This plate is the floor of a drone's centre frame; we build 200 a year. Measure from its centre, in mm.

Eight arm forks stand on it, at 22.5° and every 45° onward. Each has M4 screws 208 and 225 out, 15.5 either side of its line, and pulls outward with 1.3 kN. The forks' heads begin at 232. Side panels between the forks reach out to 195 and need covering.

Four leg sockets, 25 across, hang below on M6 at (±172.4, ±120.4). Four M5 stays sit at radius 188, 36.5° off the x axis. M3 goes to pillars (±88, ±88), (±45, 176); board posts (±58, ±58), (±25, ±25), (82, 0), (0, ±82), (-155, 0); and the radio (0, -140), (0, -160). A grommet needs a 10 mm hole at radius 181, 135°. Each arm's cable is tied down 132 out.

Expect rain and hosing. Keep it light.

The main loads lie in the plate's plane, so a flat 3 mm sheet does the job. I use phenolic laminate, routed and drilled in one job with no tooling, then painted to keep water out of the cut edges.

Each fork gets a lobe 54 mm wide that stops 0.5 mm short of its head. Across two screw holes, 1,300 / (45 x 3) is 10 MPa; under four screws the bearing stress is 1,300 / (4 x 4 x 3) = 27 MPa.

Between lobes the edge is scalloped back to 200 mm, which still covers the panels. Four ears, rounded at 13 mm about the leg screws, back the 25 mm sockets fully.

Sixteen windows of 36 x 28 mm take out 48 cm³, leaving solid webs in line with the arms. They need a cover against spray. A pair of 4.5 mm holes, 14 mm apart, takes each cable tie.

CAD program (FreeCAD, mm):

```python
"""Lower plate."""

import math
import FreeCAD as App
import Part
from FreeCAD import Vector

ARM_Z = 576
ARM_ANGLES = [22.5 + 45 * k for k in range(8)]  # the first, third, fifth and seventh carry their motor upright
PLATE_T = 3
PLATE_GAP = 48
FLOOR_Z = ARM_Z - PLATE_GAP / 2
KEEL_Z = FLOOR_Z - PLATE_T
LOBE_R, LOBE_W = 231.5, 54
SCALLOP_R = 200
WINDOW_R, WINDOW_L, WINDOW_W, WINDOW_CORNER, WINDOW_SPREAD = 155, 36, 28, 4, 9
TIE_R, TIE_PITCH, TIE_D = 132, 14, 4.5  # holes for the arm leads' ties
PILLARS = [(x, y) for x in (-88, 88) for y in (-88, 88)] + [(-45, 176), (45, 176)]
CLEAR = {3: 3.4, 4: 4.5, 5: 5.5, 6: 6.6}
HINGE_R = 250
FORK_HOLES = [(x, y) for x in (-42, -25) for y in (-15.5, 15.5)]
SKID_X = 257
SKID_Z = 15
FOOT_Y = 139
SPLAY_X, SPLAY_Y = 9, 2
STAY_R = 188
STAY_ANGLE = 36.5
LEAD_ANGLE = 135
LEAD_R = 181
LEAD_HOLE = 10
POWER_HOLES = [(x, y) for x in (-58, 58) for y in (-58, 58)] + [(82, 0), (0, 82), (0, -82), (-155, 0)]
DAMPERS = [(x, y) for x in (-25, 25) for y in (-25, 25)]
RADIO_Y, RADIO_HOLES = -150, [(0, -10), (0, 10)]


def tan(degrees):
    return math.tan(math.radians(degrees))


def swung(x, y, degrees):
    c, s = math.cos(math.radians(degrees)), math.sin(math.radians(degrees))
    return x * c - y * s, x * s + y * c


def outline(points):
    """A face through corners (x, y, radius)."""
    corners = []
    for before, here, after in zip(points[-1:] + points[:-1], points, points[1:] + points[:1]):
        p = Vector(here[0], here[1], 0)
        a = (Vector(before[0], before[1], 0) - p).normalize()
        b = (Vector(after[0], after[1], 0) - p).normalize()
        radius, half = here[2], a.getAngle(b) / 2
        reach = radius / math.tan(half)
        middle = p + (a + b).normalize() * (radius / math.sin(half) - radius)
        corners.append((p + a * reach, middle, p + b * reach))
    edges = []
    for corner, following in zip(corners, corners[1:] + corners[:1]):
        edges.append(Part.Arc(*corner).toShape())
        if (following[0] - corner[-1]).Length > 1e-6:
            edges.append(Part.LineSegment(corner[-1], following[0]).toShape())
    return Part.Face(Part.Wire(edges))


def holes(points, d):
    """Cylinders through the plate's thickness."""
    return [Part.makeCylinder(d / 2, PLATE_T, Vector(x, y, 0)) for x, y in points]


def leg_point(z, sx=1, sy=1):
    return Vector(sx * (SKID_X - (z - SKID_Z) * tan(SPLAY_X)), sy * (FOOT_Y - (z - SKID_Z) * tan(SPLAY_Y)), z)


CORNERS = [(1, 1), (-1, 1), (-1, -1), (1, -1)]
LEG_TOPS = [(leg_point(KEEL_Z, *c).x, leg_point(KEEL_Z, *c).y) for c in CORNERS]
STAY_ANGLES = [STAY_ANGLE, 180 - STAY_ANGLE, 180 + STAY_ANGLE, 360 - STAY_ANGLE]
STAY_TOPS = [swung(STAY_R, 0, a) for a in STAY_ANGLES]


def plate_outline():
    """Eight lobes with scallops between them; the four diagonal scallops have an ear for a leg."""
    tip = swung(LOBE_R, LOBE_W / 2, -22.5)
    root = -tip[1] - (tip[0] - SCALLOP_R) * tan(22.5)
    plain = [(*tip, 3), (SCALLOP_R, -root, 32), (SCALLOP_R, root, 32), (tip[0], -tip[1], 3)]
    eared = [plain[0], (210, -root - 10 * tan(22.5), 5), (223, -35, 13), (SCALLOP_R, -8, 40), *plain[2:]]
    mirrored = [(x, -y, r) for x, y, r in eared[::-1]]
    return outline([(*swung(x, y, 45 * k), r) for k in range(8) for x, y, r in (plain, eared, plain, mirrored)[k % 4]])


def frame_plate():
    plate = plate_outline().extrude(Vector(0, 0, PLATE_T))
    cuts = holes([swung(HINGE_R + x, y, a) for a in ARM_ANGLES for x, y in FORK_HOLES], CLEAR[4])
    cuts += holes(LEG_TOPS, CLEAR[6])
    cuts += holes(PILLARS, CLEAR[3])
    return plate.cut(cuts)


def window(angle):
    u, v = WINDOW_L / 2, WINDOW_W / 2
    corners = [(-u, -v), (u, -v), (u, v), (-u, v)]
    face = outline([(*swung(WINDOW_R + x, y, angle), WINDOW_CORNER) for x, y in corners])
    return face.extrude(Vector(0, 0, PLATE_T))


cuts = [window(45 * k + side * WINDOW_SPREAD) for side in (-1, 1) for k in range(8)]
cuts += holes(STAY_TOPS, CLEAR[5])
cuts += holes([swung(LEAD_R, 0, LEAD_ANGLE)], LEAD_HOLE)
cuts += holes([swung(TIE_R, side * TIE_PITCH / 2, a) for a in ARM_ANGLES for side in (-1, 1)], TIE_D)
cuts += holes(POWER_HOLES + DAMPERS + [(x, RADIO_Y + y) for x, y in RADIO_HOLES], CLEAR[3])

result = frame_plate().cut(cuts)
Part.show(result)
```
